A fixed gear pin in a servo needs its free end held in the plastic lid.
- The pin is hardened, 1.5 mm h6, and enters blind from below as the lid is lowered.
- Sideways load at stall: about 45 N, always near the pin's end.
- A steel pinion, 3.1 mm at the tooth roots, turns just under the part and may touch its lower face.
- The pin reaches 2.15 mm above that face.
- The lid offers a round boss 5.2 mm in diameter, which has to keep at least 1 mm of wall.
- The pin must stay where the lid puts it, with no more than 0.02 mm of play.
- 100,000 a year.

A hole straight in the plastic would creep under a hard 1.5 mm pin and let the gear lean. A small brass bush spreads the load and gives the pinion a metal face to run against. C360 turns quickly from bar, and the bore is reamed.

At 3 mm outside it leaves 1.1 mm of boss wall. The outside gets a fine straight knurl to grip the plastic, and 0.1 mm chamfers start it in its hole.

The length is 1.6 mm, so the pin passes right through. Less the countersink, 1.4 mm of bore carries the 45 N at about 21 MPa.

The bore is 1.51 mm, giving 0.01 of play. Since the pin has to find it unseen, a 90° countersink widens the lower end by 0.2 mm a side.

CAD program (build123d, mm):

```python
"""End bush, drawn upside down: its countersunk end, at z = 1.6 here, faces down to the pinion in the servo."""

from build123d import *

LEAD_IN = 0.2
END_PIN_D = 1.5
END_BUSH_D = 3
BUSH_PLAY = 0.01
BUSH_L = 1.6
ON_BASE = (Align.CENTER, Align.CENTER, Align.MIN)


def level(z):
    return Plane.XY.offset(z)


diameter = END_BUSH_D
pin_d = END_PIN_D

bore_r = (pin_d + BUSH_PLAY) / 2
with BuildPart() as bush:
    Cylinder(diameter / 2, BUSH_L, align=ON_BASE)
    chamfer(bush.edges().filter_by(GeomType.CIRCLE), LEAD_IN / 2)
    with Locations(level(BUSH_L)):
        CounterSinkHole(bore_r, bore_r + LEAD_IN, BUSH_L, 90)

result = bush.part
```
